High on the front of a foam cutter, a graduated steel strip shows where the upright cutting wires stand. This part backs the strip across the machine.

- Strip: 1,320 mm long, 28 mm wide, 0.45 kg, glued on centrally.
- Supports: two steel posts with M5 threads at ±672 mm from the centre, and spacers 30 mm long in front of them.
- The upright wires, live at low voltage, hang between posts and part, 8 mm behind its rear face. It must never touch them.
- Someone on a ladder may push on its middle with 200 N.
- It must come off without disturbing the glued strip.
- Dry indoor air; 40 a year.

The 8 mm to live wires makes this a question of bending. I take 38.1 mm square tube in 6061-T6, 2 mm wall, sawn to 1,370 mm. It weighs 1.0 kg, so one person can lift it down from a ladder.

A 200 N push at mid-span bends it by 200 x 1,344³ / (48 x 69,000 x 60,600) = 2.4 mm, leaving at least 5 mm to the wires. Its own weight and the strip's add only 0.1 mm of sag.

At ±672 mm the rear wall has 5.5 mm holes and the front wall 9.5 mm holes in line. The screw's head goes in through the front and clamps the rear wall only, so the tube isn't crushed. The strip ends at ±660 mm, 7 mm short of the front holes, and can stay glued on.

The model, in FreeCAD:

```python
"""Rule bar."""

import FreeCAD as App
import Part
from FreeCAD import Vector

CLEAR = {4: 4.5, 5: 5.5, 6: 6.6, 8: 9, 10: 11}
SMALL = 38.1
RULE_BAR_L = 1370
RULE_SCREW_X = 672
Y = Vector(0, 1, 0)


def rounded_bar(dx, dy, dz, radius):
    """A bar along x about the origin, with its long edges rounded."""
    box = Part.makeBox(dx, dy, dz, Vector(-dx / 2, -dy / 2, -dz / 2))
    long_edges = [e for e in box.Edges if abs(e.CenterOfMass.x) < 0.001]
    return box.makeFillet(radius, long_edges)


def tube(dx, dy, dz, wall):
    """Feature: a length of rectangular tube about the origin."""
    outside = rounded_bar(dx, dy, dz, 1.5 * wall)
    inside = rounded_bar(dx, dy - 2 * wall, dz - 2 * wall, wall / 2)
    return outside.cut(inside)


def drill(shape, points, way, d, depth):
    """Feature: holes that enter at points and run along way."""
    return shape.cut([Part.makeCylinder(d / 2, depth, p, way) for p in points])


bar = tube(RULE_BAR_L, SMALL, SMALL, 2)
bar = drill(bar, [Vector(x, SMALL / 2, 0) for x in (-RULE_SCREW_X, RULE_SCREW_X)], -Y, CLEAR[5], 4)
bar = drill(bar, [Vector(x, -SMALL / 2, 0) for x in (-RULE_SCREW_X, RULE_SCREW_X)], Y, 9.5, 4)  # for screw and key

result = bar
Part.show(result)
```
